A quadcopter's nose camera is shut between two identical pieces of this kind, which turn together from level to straight down. From the point where lens axis and tilt axis cross, the module has a 2.6 × 6 × 6 mm sensor block centred 1 mm ahead, a 5.5 mm lens barrel reaching 6.65 mm ahead, and a 3 mm wide flex leaving at the back; a trim ring with an 8.6 mm spigot, 1.4 mm long, enters from the front. The nose has bearing slots 2.7 mm wide in cheeks from 6.5 to 7.8 mm each side, with a 2.5 × 1 mm O-ring to be squeezed against each cheek for friction, and stop faces 5.4 mm above and behind the axis. A thumb may push on the lens with 20 N; make 200,000 a year.

Because the halves are identical, one mould serves both. I split the housing through the lens axis and give each half a 1 mm peg on one side and a 1.2 mm hole on the other, so two of them locate each other before gluing. The material is ABS.

Outside, a 10.8 mm barrel ends in a ball at the back. The ball swings past the stop faces, and the barrel's flank lands on them at each end. Inside, a pocket holds the sensor block with 0.1 mm of clearance, and a 1.1 mm web behind it takes a push on the module. The back has a slot for the flex.

The 2.5 mm trunnion rises from a shoulder 5.7 mm out. That leaves 0.8 mm to the cheek, which squeezes the 1 mm O-ring by a fifth. Of the thumb's 20 N each trunnion takes 10 N at 1.4 mm, about 9 MPa.

The model, in build123d:

```python
"""Camera carrier. One of two like halves. The lens looks along -x, the trunnion stands along z."""

import math
from build123d import *

DRAFT = 0.6
LEAN = math.tan(math.radians(DRAFT))
WALL = 1.0
UP = (Align.CENTER, Align.CENTER, Align.MIN)
CARRIER_R, CARRIER_FRONT, CARRIER_WALL, CARRIER_HALF = 5.4, -6.7, 1, 5.7
TRUNNION_D = 2.5
TRUNNION_END = 7.7
FLEX_SLOT = 3.6
SENSOR_SIDE = 6
SENSOR_LENGTH = 2.6
SENSOR_X = -1
LENS_D = 5.5


def post(at, d, z0, z1, lean=LEAN):
    """A round boss or hole with draft: d across at z1, wider at z0."""
    way = 1 if z1 > z0 else -1
    return Solid.make_cone(d / 2 + lean * abs(z1 - z0), d / 2, abs(z1 - z0), Plane((*at, z0), x_dir=(1, 0, 0), z_dir=(0, 0, way)))


def rib(at, size, z0, z1):
    """A rectangular rib or pocket with draft: size at z1, wider at z0."""
    more = 2 * LEAN * abs(z1 - z0)
    return Solid.make_loft([Wire.make_rect(size[0] + m, size[1] + m, Plane((*at, z))) for z, m in ((z0, more), (z1, 0))], ruled=True)


r, inner, land = CARRIER_R, CARRIER_R - CARRIER_WALL, SENSOR_SIDE / 2 + 0.1
front, back = SENSOR_X - SENSOR_LENGTH / 2 - 0.1, SENSOR_X + SENSOR_LENGTH / 2 + 0.1
with BuildPart() as half:
    with BuildSketch():
        with BuildLine():
            CenterArc((0, 0), r, 0, 90)
            Polyline((0, r), (CARRIER_FRONT + 0.05, r), (CARRIER_FRONT, inner), (front - WALL - 0.05, inner), (front - WALL, LENS_D / 2 + 0.1), (SENSOR_X, LENS_D / 2 + 0.1), (SENSOR_X, 0), (r, 0))
        make_face()
    revolve(axis=Axis.X, revolution_arc=180)
    add(post((0, 0), TRUNNION_D + 2.6, r - 1.4, CARRIER_HALF))
    Cylinder(TRUNNION_D / 2, TRUNNION_END, align=UP)
    chamfer(half.edges().sort_by(Axis.Z)[-1], 0.3)
    add(rib((SENSOR_X, 0), (back - front, 2 * land), -1, land), mode=Mode.SUBTRACT)
    with BuildSketch():
        with BuildLine():
            arc = CenterArc((0, 0), inner, 0, 69)
            Polyline(arc @ 1, (back + WALL + 0.1, 0), arc @ 0)
        make_face()
    revolve(axis=Axis.X, revolution_arc=180, mode=Mode.SUBTRACT)
    Box(r + 1, 1.2, FLEX_SLOT / 2, align=(Align.MIN, Align.CENTER, Align.MIN), mode=Mode.SUBTRACT)
    with Locations((SENSOR_X, (land + r) / 2)):
        Cylinder(0.5, 1, align=(Align.CENTER, Align.CENTER, Align.MAX))
    with Locations((SENSOR_X, -(land + r) / 2)):
        Cylinder(0.6, 1.3, align=UP, mode=Mode.SUBTRACT)

result = half.part
```
